A robotic mower's cutting-height scale needs a frame that joins it to the dial's cover and hides the joint. The cover ends in a flat face, 52 to 55 mm in radius, which is the datum, with a 52 mm radius bore 2.5 mm deep; the scale is a disc of 49.8 mm radius and 2.5 mm thickness, put in from below, with its top 5 mm under the datum and marks out to 45 mm that must stay readable from a standing position. Both neighbours are bonded to the frame, a pull on the knob presses the scale upward, and 100,000 frames a year go out into sun and rain.

Moulded ASA keeps its colour in the sun and bonds well to neighbours of the same kind. A flange lies on the cover's face out to 55 mm, and a sleeve of 51.9 mm radius drops into the 52 mm bore to centre it.

Below, a pocket takes the scale's edge with about 0.05 mm of room for adhesive, and its mouth is chamfered. The scale comes up against a lip about 2.3 mm wide, so a pull on the knob bears on plastic there, and on adhesive alone only between flange and cover. The lip ends at 47.5 mm, clear of the marks, and from there the inner face leans outward as it rises, so the rim hides less of the scale from someone looking down at an angle. The rounded top stands 2.0 mm above the cover.

The model, in FreeCAD:

```python
"""Dial bezel. Z runs up from the ground under the mower; the cover's flat face, the datum, is at BEZEL_Z."""

import math
import FreeCAD as App
import Part
from FreeCAD import Vector

DIAL_Z = 283
SCALE_R = 48
SCALE_Z = 276
BEZEL_Z = 281
SCALE_EDGE_R = 49.8


def legs(corners):
    """The directions in which an outline reaches and leaves each of its corners."""
    points = [Vector(c[0], 0, c[1]) for c in corners]
    ways = [(b - a).normalize() for a, b in zip(points, points[1:] + points[:1])]
    return [(ways[k - 1], ways[k]) for k in range(len(ways))]


def section(corners):
    """A half section (radius, z, corner radius) to revolve about Z."""
    bends = []
    for corner, (a, b) in zip(corners, legs(corners)):
        tip = Vector(corner[0], 0, corner[1])
        r = corner[2] if len(corner) > 2 else 0
        if r:
            half = a.getAngle(b) / 2
            reach = r * math.tan(half)
            middle = tip + (b - a).normalize() * (r / math.cos(half) - r)
            bends.append((tip - a * reach, middle, tip + b * reach, r))
        else:
            bends.append((tip, tip, tip, 0))
    edges = []
    for k, (start, middle, end, r) in enumerate(bends):
        if r:
            edges.append(Part.Arc(start, middle, end).toShape())
        following = bends[(k + 1) % len(bends)][0]
        edges.append(Part.LineSegment(end, following).toShape())
    return Part.Face(Part.Wire(edges))


bezel = section([
    (55, BEZEL_Z),
    (54.95, BEZEL_Z + 1.4, 0.6),
    (52.3, DIAL_Z + 0.2, 1.5),
    (SCALE_R - 0.5, SCALE_Z + 0.8),
    (SCALE_R - 0.5, SCALE_Z),
    (SCALE_EDGE_R + 0.05, SCALE_Z),
    (SCALE_EDGE_R + 0.1, SCALE_Z - 1.6),
    (SCALE_EDGE_R + 0.4, SCALE_Z - 2),
    (51.6, SCALE_Z - 2),
    (51.85, BEZEL_Z - 2.6),
    (51.92, BEZEL_Z),
]).revolve(Vector(0, 0, 0), Vector(0, 0, 1), 360)

result = bezel
Part.show(result)
```
